Eight coil springs press a tug's drive units onto the floor. Each needs a post inside it that hangs from a bridge plate, holds the spring's upper end at an adjustable height and catches the unit when the tug is lifted.

All heights are below the bridge's underside:
- Bridge: countersunk hole for one M8 × 20 screw, which reaches 10 mm below.
- Spring: 33.6 mm inside. Its upper end sits 18 mm down and must be adjustable by 5 mm either way, with a threaded seat that reaches 6 mm into the spring and 5 above its end, and a lock nut 8 mm high.
- Cup under the spring: its roof has an 18 mm hole and moves with the unit. At full droop the roof's underside is 80 mm down and must land on a bought end washer, 25 × 3.5 mm, for one countersunk M5 screw.

The spring pushes with up to 220 N. We make 1,600 a year.

The forces hardly matter: 220 N on a 16 mm bar is about 1 MPa. The shape follows from what slides over it. A 16 mm post passes the cup's 18 mm hole with 1 mm all round, and it is thick enough to hold an M8 thread inside an M16 one.

The length is 80 mm, so the washer on its end catches the cup's roof exactly at full droop.

M16 runs over the upper 34 mm. At its lowest setting the spring's seat ends 29 mm down, which leaves 5 mm of thread in hand. At its highest, the lock nut just reaches the bridge.

Both ends are drilled and tapped, M8 above for the bridge and M5 below for the washer, so the post needs no flange or welding. It is made from S235 bright bar on the lathe, with the drawn surface left as it is below the M16 thread, and zinc-plated. Small chamfers at both ends start the nuts and the cup.

The model, in build123d:

```python
"""Spring post."""

import math
from build123d import *

POST_D = 16
POST_LONG = 80
POST = [(0, -POST_LONG), (POST_D / 2, -POST_LONG, 1), (POST_D / 2, 0, 1.3), (0, 0)]
PX = (1, 0, 0)
PY = (0, 1, 0)
PZ = (0, 0, 1)
NZ = (0, 0, -1)


def at(x, y, z, way=PZ, x_dir=None):
    """A place whose z axis points along way."""
    return Plane((x, y, z), x_dir=x_dir or (PY if abs(way[0]) > 0.9 else PX), z_dir=way).location


def chamfered(profile):
    """The corners of a turned section, with its chamfers cut."""
    points = []
    for before, here, after in zip(profile[-1:] + profile[:-1], profile, profile[1:] + profile[:1]):
        if len(here) == 2:
            points.append(here)
            continue
        for other in (before, after):
            share = here[2] / math.dist(here[:2], other[:2])
            points.append((here[0] + (other[0] - here[0]) * share, here[1] + (other[1] - here[1]) * share))
    return points


def section(profile, grooves=()):
    """Half the section of a turned piece, with grooves (floor radius, from, to)."""
    with BuildSketch(Plane.XZ) as half:
        with BuildLine():
            Polyline(*chamfered(profile), close=True)
        make_face()
        for floor, start, end in grooves:
            inside = min(p[0] for p in profile) > 0
            with Locations((floor, (start + end) / 2)):
                Rectangle(5, end - start, align=(Align.MAX if inside else Align.MIN, Align.CENTER), mode=Mode.SUBTRACT)
    return half.sketch


def turned(profile, grooves=()):
    half = section(profile, grooves)
    with BuildPart() as piece:
        revolve(half, Axis.Z)
    return piece.part


PITCH = {3: 0.5, 4: 0.7, 5: 0.8, 6: 1, 8: 1.25, 10: 1.5, 12: 1.75, 16: 2}
BLIND = {5: (13, 16), 6: (16, 19), 8: (16, 20), 10: (18, 22)}  # depth of the thread and of the drill


def tapped(places, d):
    """A blind tapped hole from each place along its -z."""
    core, (thread, drill) = (d - PITCH[d]) / 2, BLIND[d]
    tool = turned([(0, 0), (d / 2, 0), (d / 2, -thread), (core, -thread), (core, -drill), (0, -drill - 0.6 * core)])
    return [place * tool for place in places]


half = section(POST)
with BuildPart() as post:
    revolve(half, Axis.Z)
    add(tapped([at(0, 0, -POST_LONG, NZ)], 5) + tapped([at(0, 0, 0)], 8), mode=Mode.SUBTRACT)

result = post.part
```
